Torque enters each roller brush here: 3.6 N m steady and 7 N m at a jam, from a chain wheel of 21.4 mm pitch radius. Two a robot.

Zero is the end of the brush tube, outward positive. The tube is aluminium, 980 mm long, 40 mm outside and 36 mm inside, with a 5 mm cross hole at −8. A 15 mm bore ball bearing sits from 13 to 22; its inner ring is 20.4 mm across. The chain wheel has a 12 mm bore, 25 mm long, with a standard 4 mm keyway, and starts at 36.4; the chain runs at 39.

The brush is located at its far end, and the frame that holds the bearings is steel. So this end must be free to move as the tube warms by up to 60 °C. Constant spray.

A 7 N m m jam means 7,000 / 21.4 = 327 N of chain pull, 21.5 mm outside the bearing's middle. On a 15 mm journal that bends to about 21 MPa, so 303 stainless is ample and needs no coating.

A 35.8 mm plug, 22 mm long, is bonded into the tube and cross-pinned through a 5 mm hole; the pin carries the torque if the bond lets go. A 40 mm rim stops it at the tube's end.

The tube outgrows the steel frame by about 0.7 mm over 60 °C. I therefore end the 19 mm neck at 12 mm, 1 mm short of the bearing, and make the journal 14.99 mm so that it slides.

At 36.35 mm the shaft steps down to 11.99 mm, and the chain wheel stops against that shoulder. The key seat is 20 mm long and 2.5 mm deep. The 9.5 mm left under it sees about 42 MPa of shear at a jam.

CAD program (build123d, mm):

```python
"""Drive stub."""

from build123d import *

LEAD = 0.5  # lead-in chamfers
SLIP = 0.01  # off a journal that a bearing slides on
B6002 = (15, 32, 9, 20.4)
KEY_L, KEYS = 20, {12: (4, 2.5, 1.8), 14: (5, 3, 2.3), 15: (5, 3, 2.3)}  # DIN 6885 A, by shaft: width, depth in the shaft and in the hub
ARM_Y = 515
CHAIN_Y = 529
SPROCKET_T = 5.3
SPROCKET_BORE = 12
CORE_Y = 490
CORE_D = 40
CROSS_PIN_Y = 482
STUB_PLUG = (35.8, 22)
STUB_RIM = 3
STUB_NECK = 19
DRIVE_END = 551
HOUSING_L = 12
DRIVE_PLAY = 1
X, Y, Z = Vector(1, 0, 0), Vector(0, 1, 0), Vector(0, 0, 1)


def at(point, axis=Z, across=None):
    """A place whose z runs along axis."""
    axis = Vector(axis)
    return Location(Plane(origin=point, x_dir=across or (Y if abs(axis.X) > 0.9 else X), z_dir=axis))


def outline(*corners):
    """A face through corners (x, y), or (x, y, radius) where they are rounded."""
    with BuildSketch() as sketch:
        Polygon(*[c[:2] for c in corners], align=None)
        for x, y, radius in (c for c in corners if len(c) == 3):
            fillet(sketch.vertices().sort_by_distance((x, y, 0))[0], radius)
    return sketch.sketch


def stepped(steps, start=0, lead=LEAD):
    """The half section of a shaft, from its steps (diameter, length) and cones (diameter, length, far diameter), chamfered at both ends."""
    points, z = [], start
    for d, length, *cone in steps:
        points += [(d / 2, z)] * ((d / 2, z) not in points) + [(max([d, *cone]) / 2, z + length)]
        z += length
    (first, _), (last, _) = points[0], points[-1]
    return Plane.XZ * outline((0, start), (first - lead, start), (first, start + lead), *points[1:-1], (last, z - lead), (last - lead, z), (0, z))


def key_floor(d):
    return d / 2 - KEYS[d][1]


def keyseat(d, z):
    """The seat of a key at z, on the +x side of a shaft of diameter d."""
    with BuildPart() as seat:
        with BuildSketch(Plane.YZ.offset(key_floor(d))):
            with Locations((0, z)):
                SlotOverall(KEY_L, KEYS[d][0], rotation=90)
        extrude(amount=KEYS[d][0])
    return seat.part


BEARING_AT, SPROCKET_AT = ARM_Y - HOUSING_L - CORE_Y, CHAIN_Y - SPROCKET_T / 2 - CORE_Y  # from the tube's end
STUB_KEY = SPROCKET_AT + KEY_L / 2 + 2
DRIVE_STUB = [STUB_PLUG, (CORE_D, STUB_RIM), (STUB_NECK, BEARING_AT - DRIVE_PLAY - STUB_RIM), (B6002[0] - SLIP, SPROCKET_AT - BEARING_AT + DRIVE_PLAY),
              (SPROCKET_BORE - SLIP, DRIVE_END - CORE_Y - SPROCKET_AT)]


def brush_stub(steps):
    """The tube's end lies at z = 0."""
    with BuildPart() as stub:
        revolve(stepped(steps, -STUB_PLUG[1]), Axis.Z)
        with Locations(at((0, 0, CROSS_PIN_Y - CORE_Y), X)):
            Hole(5 / 2)
    return stub.part


with BuildPart() as stub:
    add(brush_stub(DRIVE_STUB))
    add(keyseat(SPROCKET_BORE, STUB_KEY), mode=Mode.SUBTRACT)

result = stub.part
```
